- End frame of a foam fuselage, where the tail cone plugs on by hand.
- Datum: axis of the tail tube in the joint plane. Forward is into the fuselage.
- The foam ends 8 mm forward. Its outline there is a rounded oval 104 mm wide, from 50 mm below the axis to 40 mm above.
- A 16 mm carbon tube is glued in on the axis.
- Two 3.8 mm pegs on the cone's frame enter 26 mm to each side and 20 mm above.
- A nine-pin D-sub connector sits 25 mm below: screws 25 mm apart, flange 1 mm thick with its face 3.35 mm from the joint, rear shell 19.3 x 10.7 mm. The foam behind it has a recess 3.5 mm deep.
- A spring hook is screwed on outside, at the bottom: two 2.2 mm screws 8 mm apart, 4.5 mm from the joint and 55.2 mm below the axis. Its seat slopes 5 degrees, toward the skin at the joint.
- The fin twists the joint with 3 N·m; the tube takes the bending.
- 600 a year.

Tube, pegs, plug and hook must keep their places to each other so that the cone goes on in one push. A single ABS moulding sets them all.

It is a shallow cup, open toward the joint, with a 1.3 mm back and a rim of about the same thickness. A 20 mm boss holds the tube. The pegs sit 32.8 mm from its axis, so the 3 N·m twist puts 3 / (2 × 0.0328) = 46 N on each. Their holes are 4.0 mm, in 7.2 mm bosses, and webs 1.3 mm thick stiffen the back between tube and rim.

Two 5 mm bosses stand behind the connector's flange. They continue 2.5 mm out of the back, to give its screws more thread.

The hook's bosses stand outside the rim, cut to the 5 degree seat. Their pilot holes lie across the mould's opening, so they are drilled afterwards.

The part in FreeCAD (millimetres):

```python
"""Fuselage frame. A frame of the tail joint, hollow toward it: way is 1 for the fuselage's and -1 for the cone's.

Drawn in the aircraft's axes, y forward and z up: the brief's datum lies at x = 0, y = -606, z = 286.
"""

import math
import FreeCAD as App
import Part
from FreeCAD import Vector

SIDES = (1, -1)
DRAFT = 1  # degrees, on moulded faces
TOP = 336
JOINT_Y, FRAME_DEPTH = -606, 8  # the tail cone comes off here
TAIL_TUBE_Z, TAIL_SOCKET = 286, 16  # height, diameter
DSUB_TAIL = 25
DSUB_GAP = 3.35
TAIL_PLUG_Z = 261
DSUB_BACK = (5.7, 10.7)
DSUB_BOSS = 5
HOOK_THICKNESS, HOOK_SCREWS, HOOK_ROOT, HOOK_LEVEL = 0.5, 4, 3.5, 4.2  # screws from its middle, and from its end and its bend; its height over the ribs
HOOK_BEND = (5, 2.5)
HOOK_BOSS = 4.6
FRAME_PEG = (26, 306)
DOWEL = 3.8
PAD_DRAFT, SHELL_WALL = 0.6, 1.3  # degrees; wall of ribs and frames
FRAME_PAD_Z = 235.3
PILOT = 1.7
PILOT_DEPTH = 6
PLUG_BOSS = 2.5


def hull_section(y, half, belly, top, upper, lower):
    """The fuselage's outline at y. Keel and crown lean 1.5 degrees, as draft."""
    mid, lean = (belly + top) / 2, math.tan(math.radians(1.5)) * half
    edges = []
    for side in SIDES:
        # down the right side, then up the left
        for end, full in ((top, upper), (belly, lower))[::side]:
            high, drop = end - mid, math.copysign(lean, end - mid)
            poles = [(0, high), (0.62 * full, high - 0.62 * full * drop), (full, high - full * drop),
                     (1, full * (high - drop)), (1, 0.62 * full * high), (1, 0)]
            if side * high < 0:
                poles.reverse()
            curve = Part.BezierCurve()
            curve.setPoles([Vector(side * half * u, y, mid + v) for u, v in poles])
            edges.append(curve.toShape())
    return Part.Wire(edges)


def window(y, x0, x1, z0, z1, radius=0):
    """A rectangle across y, by its limits, its corners rounded."""
    def p(x, z):
        return Vector(x, y, z)

    if not radius:
        return Part.makePolygon([p(x0, z0), p(x1, z0), p(x1, z1), p(x0, z1), p(x0, z0)])
    r, m = radius, radius * (1 - math.sqrt(0.5))
    curves = [
        Part.LineSegment(p(x0 + r, z0), p(x1 - r, z0)),
        Part.Arc(p(x1 - r, z0), p(x1 - m, z0 + m), p(x1, z0 + r)),
        Part.LineSegment(p(x1, z0 + r), p(x1, z1 - r)),
        Part.Arc(p(x1, z1 - r), p(x1 - m, z1 - m), p(x1 - r, z1)),
        Part.LineSegment(p(x1 - r, z1), p(x0 + r, z1)),
        Part.Arc(p(x0 + r, z1), p(x0 + m, z1 - m), p(x0, z1 - r)),
        Part.LineSegment(p(x0, z1 - r), p(x0, z0 + r)),
        Part.Arc(p(x0, z0 + r), p(x0 + m, z0 + m), p(x0 + r, z0))]
    return Part.Wire([curve.toShape() for curve in curves])


def drafted_window(y, x0, x1, z0, z1, length, angle=DRAFT, radius=0):
    """A rectangle drawn out backward from y, or forward if length is negative. It narrows by the angle; a pocket widens, by a negative one."""
    d = abs(length) * math.tan(math.radians(angle))
    far = window(y - length, x0 + d, x1 - d, z0 + d, z1 - d, radius - d if radius else 0)
    return Part.makeLoft([window(y, x0, x1, z0, z1, radius), far], True, True)


def drafted_discs(y, diameter, centres, length, angle=DRAFT):
    """Discs drawn out in the same way."""
    r, high = diameter / 2, abs(length)
    return [Part.makeCone(r, r - high * math.tan(math.radians(angle)), high, Vector(x, y, z), Vector(0, -math.copysign(1, length), 0))
            for x, z in centres]


# x toward the tail, z down
CONE_LATCH = App.Placement(Vector(0, JOINT_Y, FRAME_PAD_Z), App.Rotation(Vector(0, -1, 0), Vector(-1, 0, 0), Vector(0, 0, -1), "ZXY"))
LATCH_ROOT = -2.2  # bosses reach so far into the rib's wall


def hook_seat(latch, depth):
    """The top of a hook's bosses, at its screws. It slopes toward the joint, and the hook's bend brings the blade level again."""
    angle, radius = math.radians(HOOK_BEND[0]), HOOK_BEND[1] + HOOK_THICKNESS
    height = HOOK_LEVEL + HOOK_ROOT * math.sin(angle) + radius * (1 - math.cos(angle))
    return latch * App.Placement(Vector(HOOK_ROOT - depth, 0, height), App.Rotation(Vector(0, 1, 0), HOOK_BEND[0]))


def hook_bosses(latch, depth):
    above = Part.makeBox(20, 20, 5, Vector(-10, -10, 0)).transformed(hook_seat(latch, depth).toMatrix())
    bosses = []
    for k in SIDES:
        boss = drafted_window(JOINT_Y + depth, k * HOOK_SCREWS - HOOK_BOSS / 2, k * HOOK_SCREWS + HOOK_BOSS / 2,
                              FRAME_PAD_Z - HOOK_LEVEL - 2, FRAME_PAD_Z - LATCH_ROOT, 2 * HOOK_ROOT, PAD_DRAFT)
        bosses.append(boss.cut(above))
    return bosses


def hook_pilots(latch, depth):
    seat = hook_seat(latch, depth).toMatrix()
    return [Part.makeCylinder(PILOT / 2, PILOT_DEPTH + 3.5, Vector(0, k * HOOK_SCREWS, 1), Vector(0, 0, -1)).transformed(seat) for k in SIDES]


def dsub_window(y, spacing, x, z, depth):
    """For a connector's rear shell, through a rib's back."""
    half, high = (spacing - DSUB_BACK[0]) / 2 + 0.2, DSUB_BACK[1] / 2 + 0.2
    return drafted_window(y, x - half, x + half, z - high, z + high, math.copysign(SHELL_WALL + 0.5, depth), -DRAFT, 1)


way = 1

half, belly, top, upper, lower = 52, 236, 326, 0.8, 0.76


def section(depth, grow):
    return hull_section(JOINT_Y + way * depth, half + grow, belly - grow, top + grow, upper, lower)


back = JOINT_Y + way * FRAME_DEPTH
floor, rise = JOINT_Y + way * (FRAME_DEPTH - SHELL_WALL), way * FRAME_DEPTH
tube = TAIL_SOCKET
screws = [(k * DSUB_TAIL / 2, TAIL_PLUG_Z) for k in SIDES]
dowels = [(k * FRAME_PEG[0], FRAME_PEG[1]) for k in SIDES]

hollow = Part.makeLoft([section(FRAME_DEPTH - SHELL_WALL, -1), section(-0.5, -0.85)], True, True)
ribs = drafted_discs(floor, tube + 4, [(0, TAIL_TUBE_Z)], rise)
ribs.append(drafted_window(floor, -60, 60, TAIL_TUBE_Z + 5, TAIL_TUBE_Z + 6.3, rise, PAD_DRAFT))
ribs.append(drafted_window(floor, -0.65, 0.65, TAIL_TUBE_Z, TOP, rise, PAD_DRAFT))
ribs += drafted_discs(floor, 7.2, dowels, rise)
ribs += drafted_discs(floor, DSUB_BOSS, screws, way * (FRAME_DEPTH - SHELL_WALL - DSUB_GAP - 1))
for rib in ribs:
    hollow = hollow.cut(rib)

frame = Part.makeLoft([section(FRAME_DEPTH, 0.5), section(0.03, 0.35)], True, True)
for boss in hook_bosses(CONE_LATCH, FRAME_DEPTH) + drafted_discs(back, DSUB_BOSS, screws, -way * PLUG_BOSS):
    frame = frame.fuse(boss)
frame = frame.removeSplitter()

pockets = [hollow]
pockets += drafted_discs(back, tube + 0.04, [(0, TAIL_TUBE_Z)], rise, -0.5)
pockets += [Part.makeCylinder(PILOT / 2, 2 * FRAME_DEPTH, Vector(x, floor - FRAME_DEPTH, z), Vector(0, 1, 0)) for x, z in screws]
pockets.append(dsub_window(back, DSUB_TAIL, 0, TAIL_PLUG_Z, rise))
pockets += drafted_discs(floor, DOWEL + 0.2, dowels, rise, -0.6)
pockets += hook_pilots(CONE_LATCH, FRAME_DEPTH)
for pocket in pockets:
    frame = frame.cut(pocket)

result = frame.removeSplitter()
Part.show(result)
```
